Fifty small robot arms a year each turn on a hub inside a ball bearing, 50 mm in bore and 10 mm wide, whose inner ring reaches to 55 mm. Heights count from the bearing's underside. A disc on top, under the arm's first bracket, must clamp the ring; their screws, M2.5, stand at x = ±20, y = 1 and 9 mm. A servo below turns a driver, 23.95 mm in diameter and 3 mm thick from 5.85 mm up, with two lugs 6 mm wide and 39 mm over all, on a line at 135°. The driver gives up to 1.5 N m and must float 1 mm. The servo's case rises to 0.85 mm within 19 mm of the axis. Three leads with plugs of 8.1 x 4.8 mm pass at 19 mm radius, at 250°. The arm tips the hub by 0.6 N m.

The hub must run true to bearing and driver at once, so I turn both seats from 6061-T6 bar in one chucking. The outside is 50.01 mm, a light press in the ring. The bore is 24 mm, which centres the driver with 0.05 mm of play.

A lip, 55 mm across and 1 mm thick, catches the inner ring from below, and the disc above clamps the ring against it. For that the body ends at 9.8 mm. A ring may be up to 0.12 mm narrower than its 10 mm, and on a body as high as a full-width ring the disc would land before it reached such a ring. At 9.8 mm the body stays 0.08 mm below even the narrowest ring, and 0.2 mm below a full one.

Two milled slots, 6.05 mm wide, take the lugs. They are 4.95 mm deep, which leaves 1 mm under the driver, so no thrust reaches the servo. At 1.5 N m each lug pushes with only about 50 N.

The underside is hollowed to 42 mm diameter and 1.5 mm height, which clears the servo's case by 0.65 mm. A window of 16.5 x 6.5 mm passes the plugs one at a time. The screws' holes are tapped 5.3 mm deep.

CAD program (CadQuery, mm):

```python
"""Turret hub. The origin is at the underside of the bearing."""

import cadquery as cq

PITCH = {2: 0.4, 2.5: 0.45, 3: 0.5, 4: 0.7, 5: 0.8, 6: 1.0}
NUT_H = {2: 1.6, 3: 2.4, 8: 4, 16: 3}
RUN, PRESS = 0.05, 0.02  # the play of a running fit and the interference of a press fit
LEAD_IN = 0.5
PROFILE = 30
RAIL_Z = 195
END_Z = RAIL_Z + PROFILE
DECK_T = 8
DECK_Z = END_Z + PROFILE / 2
DECK_TOP = DECK_Z + DECK_T
LUG_PITCH = (40, 8)
HORN_T = 2.5
HORN_FACE = 15.5
BASE_T = 3
RING_T = 2
RING_SEAT = 0.85
POST_L = 40
SPACER_L = 6
POST_TOP = DECK_TOP + BASE_T + POST_L
SERVO_DISC_TOP = POST_TOP + NUT_H[3] + RING_T
RACE_BORE = 50
RACE_W = 10
RACE_Z = SERVO_DISC_TOP + SPACER_L + RING_T - RING_SEAT
RACE_TOP = RACE_Z + RACE_W
TURRET_SEAT, TURRET_LIP_D, TURRET_LIP_T, TURRET_TAP = RACE_BORE + PRESS / 2, 55, 1, 5.5
TURRET_ROOM_D, TURRET_ROOM_H = 42, 1.5
TURRET_H = RACE_W - 0.2  # the body ends below the narrowest ring, so that the disc above clamps the ring
DOG_D = 24
DOG_FLOAT = 1
DOG_TURN = 135
DOG_L, DOG_LUG_W, DOG_R = 39, 6, 2.5
DOG_Z = SERVO_DISC_TOP + HORN_FACE - HORN_T
DOG_SLOT_DEEP = RACE_TOP - DOG_Z + DOG_FLOAT
WAY_R = 19
WAY_TURN = 250
WAY_L = 10
WAY_W = 6.5
SHEET = 1.5
ARM_SPAN = 46
CRADLE_HOLE_YS = (-7.5, -15.5)
SHOULDER_Y = 12
SHOULDER_LUG_Y = ARM_SPAN / 2 - 2 * SHEET - HORN_FACE
CRADLE_HOLES = [(sx * LUG_PITCH[0] / 2, y) for sx in (-1, 1) for y in CRADLE_HOLE_YS]
TURRET_HOLES = [(x, SHOULDER_Y + SHOULDER_LUG_Y + y) for x, y in CRADLE_HOLES]


def half_section(*points):
    """The half section of a round piece, from (diameter, z) points, to be revolved about Z."""
    return cq.Workplane("XZ").polyline([(d / 2, z) for d, z in points]).close()


def lead_window():
    return (
        cq.Workplane("XY")
        .center(WAY_R, 0)
        .slot2D(WAY_L + WAY_W, WAY_W, 90)
        .extrude(RACE_W, both=True)
        .rotate((0, 0, 0), (0, 0, 1), WAY_TURN)
    )


def dog_slots(diameter=DOG_D):
    """The dog's room in the hub; the lugs' ends and blends stand clear."""
    top = cq.Workplane("XY", origin=(0, 0, RACE_W))
    lugs = top.slot2D(DOG_L + 2 * DOG_FLOAT, DOG_LUG_W + RUN).extrude(-DOG_SLOT_DEEP)
    r = diameter / 2
    return (
        top.circle(r)
        .extrude(-DOG_SLOT_DEEP)
        .union(lugs)
        .edges("|Z")
        .edges(cq.selectors.BoxSelector((-r, -r, 0), (r, r, RACE_W)))
        .fillet(DOG_R + DOG_FLOAT)
        .rotate((0, 0, 0), (0, 0, 1), DOG_TURN)
    )


d = TURRET_SEAT
hub = half_section(
    (TURRET_ROOM_D, -TURRET_LIP_T), (TURRET_LIP_D, -TURRET_LIP_T), (TURRET_LIP_D, 0), (d, 0), (d, TURRET_H - LEAD_IN),
    (d - 1, TURRET_H), (DOG_D + 2 * LEAD_IN, TURRET_H), (DOG_D, TURRET_H - LEAD_IN), (DOG_D, TURRET_ROOM_H),
    (TURRET_ROOM_D, TURRET_ROOM_H),
).revolve(360, (0, 0, 0), (0, 1, 0))

# The depths of slots and screw holes count from the top of a full-width ring.
hub = hub.cut(dog_slots()).cut(lead_window())
hub = (
    hub.copyWorkplane(cq.Workplane("XY", origin=(0, 0, RACE_W)))
    .pushPoints(TURRET_HOLES)
    .hole(2.5, TURRET_TAP)
    .pushPoints(TURRET_HOLES)
    .hole(2.5 - PITCH[2.5], TURRET_TAP + 1)
)

result = hub
```
